A servo motor has to be fixed to a planetary gearbox so that its 22 x 55 mm shaft enters the gearbox's clamping hub. Measured from the gearbox's face, the hub stands out 30 mm and its bore ends 20 mm inside; a 58 mm clamp ring sits on it at 17 mm, with a screw 21 mm off centre that takes a 5 mm key from one side. The gearbox offers an 80 mm pilot, 3 mm high, and four M6 threads on a 96 mm circle; the motor has a 130 mm square flange, a 110 mm pilot, 5 mm high, and four M8 screws on a 145 mm circle. It carries 11 N m in driving, 20 N m when the motor's brake drops, and an 11 kg motor in any position, at IP54, on 200 cylinders a year.

The hub and the shaft fix the thickness. Hub and motor pilot need 30 + 5 = 35 mm, and the shaft then just touches the end of its bore. At 37 mm both have 2 mm to spare.

The loads are small, so 6061-T6 is enough and light. The part is turned from flat bar and then milled to the motor's 130 mm square. The turned recesses, 80.05 and 110.05 mm, bring the motor's shaft into line with the hub. A 64 mm bore clears the clamp ring by 3 mm all round.

The M6 screws go in from the motor side, with heads sunk inside the recess, where the motor later covers them. The M8 threads are 20 mm deep, for strength in aluminium. An 8.5 mm port in line with the clamp screw lets the key through, and its M10 thread takes a plug that keeps out dust and water. A cone leads from 125 mm at the gearbox to the motor's turned corners.

The part in CadQuery (millimetres):

```python
"""Motor adapter."""

from math import radians, tan
import cadquery as cq

EDGE = 0.5
PITCH = {3: 0.5, 4: 0.7, 5: 0.8, 6: 1, 8: 1.25, 10: 1.5, 12: 1.75, 16: 2}
TAP_DRILL = {3: 2.5, 4: 3.3, 5: 4.2, 6: 5, 8: 6.8, 10: 8.5, 12: 10.2, 16: 14}
CLEARANCE = {4: 4.5, 5: 5.5, 6: 6.6, 8: 9, 10: 11, 16: 17}
DRILL_POINT = 140
PILOT_SEAT = 0.05
SERVO_PILOT_D = 110
SERVO_PILOT_H = 5
FLANGE_SCREW = 8
MOTOR_W, MOTOR_CORNER_D = 130, 165
ADAPTER_H, CONE_D, CONE_Z = 37, 125, 13
PORT, PORT_X, PORT_Z = 10, -21, 17
ADAPTER_BORE, ADAPTER_SPIGOT_D, ADAPTER_SPIGOT_H = 64, 80, 3
ADAPTER_CIRCLE, ADAPTER_SCREW, ADAPTER_CBORE, ADAPTER_SEAT = 96, 6, 11, 20
MOTOR_CIRCLE = 145
FLANGE_TAP = 20
PORT_TAP = 14


def top(z):
    return cq.Workplane("XY", origin=(0, 0, z))


def point_of(d, angle=DRILL_POINT):
    """Height of a drill's point."""
    return d / 2 / tan(radians(angle / 2))


def drill_depth(size, depth):
    """A blind tapped hole is drilled three pitches deeper than its thread."""
    return depth + 3 * PITCH[size]


def tapped_hole(size, depth):
    core, deep = TAP_DRILL[size], drill_depth(size, depth)
    return (
        cq.Workplane("XZ")
        .polyline([
            (0, 0), (size / 2, 0), (size / 2, -depth), (core / 2, -depth),
            (core / 2, -deep), (0, -deep - point_of(core)),
        ])
        .close()
        .revolve(360, (0, 0), (0, 1))
        .val()
    )


recess = ADAPTER_H - SERVO_PILOT_H - 1
spigot_r = (ADAPTER_SPIGOT_D + PILOT_SEAT) / 2
pilot_r = (SERVO_PILOT_D + PILOT_SEAT) / 2

body = (
    cq.Workplane("XZ")
    .polyline([
        (CONE_D / 2, 0),
        (MOTOR_CORNER_D / 2, CONE_Z),
        (MOTOR_CORNER_D / 2, ADAPTER_H),
        (pilot_r + EDGE, ADAPTER_H),
        (pilot_r, ADAPTER_H - EDGE),
        (pilot_r, recess),
        (ADAPTER_BORE / 2, recess),
        (ADAPTER_BORE / 2, ADAPTER_SPIGOT_H + 1),
        (spigot_r, ADAPTER_SPIGOT_H + 1),
        (spigot_r, EDGE),
        (spigot_r + EDGE, 0),
    ])
    .close()
    .revolve(360, (0, 0), (0, 1))
    .intersect(cq.Workplane("XY").box(MOTOR_W, MOTOR_W, 3 * ADAPTER_H))
)

body = (
    body.copyWorkplane(top(recess))
    .polarArray(ADAPTER_CIRCLE / 2, 0, 360, 4)
    .cboreHole(CLEARANCE[ADAPTER_SCREW], ADAPTER_CBORE, recess - ADAPTER_SEAT, recess)
)

tap = tapped_hole(FLANGE_SCREW, FLANGE_TAP)
body = body.cut(
    top(ADAPTER_H)
    .polarArray(MOTOR_CIRCLE / 2, 45, 360, 4)
    .eachpoint(lambda loc: tap.moved(loc))
)

result = (
    body.copyWorkplane(cq.Workplane("XZ", origin=(0, -MOTOR_W / 2, PORT_Z)))
    .pushPoints([(PORT_X, 0)])
    .cboreHole(TAP_DRILL[PORT], PORT, PORT_TAP, MOTOR_W / 2)
    .faces("<Y")
    .edges("%CIRCLE")
    .chamfer(EDGE)
)
```
